- A bulging insect eye for a toy's head, which must glow in facets when lit from behind.
- It sits in an oval recess about 35.6 × 28.6 mm and 1.8 mm deep. Datum: the recess's floor and centre.
- The floor has two holes for fixing, 3 mm across and 3 mm deep, on the short axis 11.4 mm from the centre. They are open at the bottom, into the hollow head.
- A 3 mm lamp shines out through the centre.
- A separate milky lens, 19.6 mm wide, lies underneath between the two holes. This piece must trap it, and the lens can be shaped to follow.
- Opaque, in the green of the toy's wings and face. Children will press on it and pick at it.
- 200,000 a year.

An opaque shell with holes gives sharper facets than paint on a clear dome, and the colour can't rub off. I mould it in ABS, which can be cemented to the head.

The dome is 35 × 28 mm and rises 6.8 mm, with a 1.2 mm wall. Twenty-four hexagonal holes, 3.1 mm across flats at a 4 mm pitch, form a honeycomb in rows of 4, 5, 6, 5 and 4. The bars between them are 0.9 mm wide. All holes run straight up, so pins in a two-part mould can form them, although the surface curves away.

Two pegs of 2.86 mm leave room for cement in the 3 mm holes. They spring from inside the dome, outside the honeycomb and clear of the lens, which lies between them. Once the pegs are cemented the lens can't come out, and it needs no fixing of its own.

The model, in build123d:

```python
"""Eye."""

import math
from build123d import *

DRAFT = 1
GLUE = 0.14  # room round a cemented peg


def polar(radius, angle, start=(0, 0)):
    return start[0] + radius * math.cos(math.radians(angle)), start[1] + radius * math.sin(math.radians(angle))


EYE_SIZE = (17.5, 14)
EYE_RISE = 6.8
EYE_CELL, EYE_ROWS = 4, (4, 5, 6, 5, 4)
EYE_PEGS = [(0, -11.4), (0, 11.4)]
EYE_PEG_D = 3
EYE_PEG_L = 3


def outline(corners):
    """A flat face through corners; one with a third number is rounded to that radius."""
    face = Face(Wire.make_polygon([(x, y) for x, y, *_ in corners]))
    for x, y, *radius in corners:
        if radius:
            face = face.fillet_2d(radius[0], [face.vertices().sort_by_distance((x, y, 0))[0]])
    return face if face.normal_at().Z > 0 else -face


def hexagon(flats, turn=0, at=(0, 0)):
    return outline([polar(flats / math.sqrt(3), turn + 60 * k, at) for k in range(6)])


def pad(face, z0, z1, draft=DRAFT):
    """The face extruded from z0 to z1, narrowing by the draft on its way."""
    face, way = face if face.normal_at().Z > 0 else -face, (0, 0, abs(z1 - z0))
    solid = Solid.extrude_taper(face, way, draft) if draft else Solid.extrude(face, way)
    return Pos(0, 0, z0) * (solid if (solid.center().Z > 0) == (z1 > z0) else solid.mirror(Plane.XY))


def post(d, z0, z1, at=(0, 0), draft=DRAFT):
    """A round boss or core pin, d across at z0, narrowing by the draft toward z1."""
    plane, high = Plane((*at, z0), x_dir=(1, 0, 0), z_dir=(0, 0, z1 - z0)), abs(z1 - z0)
    return Solid.make_cone(d / 2, d / 2 - high * math.tan(math.radians(draft)), high, plane) if draft else Solid.make_cylinder(d / 2, high, plane)


def hole(d, z0, z1, at=(0, 0)):
    return post(d, z0, z1, at, 0)


def half_space(plane, reach=300):
    """All that lies on the side of the plane that its normal points to."""
    return plane * Solid.make_box(2 * reach, 2 * reach, reach, Plane((-reach, -reach, 0)))


def eye_dome(wall=0):
    """The cap of a spheroid over the eye's outline, standing on z = 0."""
    long, wide = EYE_SIZE
    r = (wide**2 + EYE_RISE**2) / (2 * EYE_RISE)
    arc = Edge.make_ellipse(r * long / wide - wall, r - wall, start_angle=0, end_angle=180)
    whole = Solid.revolve(Face(Wire([arc, Edge.make_line(arc @ 1, arc @ 0)])), 180, Axis.X)
    return Pos(0, 0, EYE_RISE - r) * whole & half_space(Plane.XY, 50)


def eye_cells(flats, top):
    return [pad(hexagon(flats, 30, ((k - (count - 1) / 2) * EYE_CELL, (row - 2) * EYE_CELL * math.sqrt(3) / 2)), 0, top, 0) for row, count in enumerate(EYE_ROWS) for k in range(count)]


with BuildPart() as eye:
    add(eye_dome())
    add([eye_dome(1.2), *eye_cells(EYE_CELL - 0.9, 10)], mode=Mode.SUBTRACT)
    add([hole(EYE_PEG_D - GLUE, -EYE_PEG_L, 3, at) & (eye_dome(0.5) + half_space(Plane.XY.reverse(), 50)) for at in EYE_PEGS])

result = eye.part
```
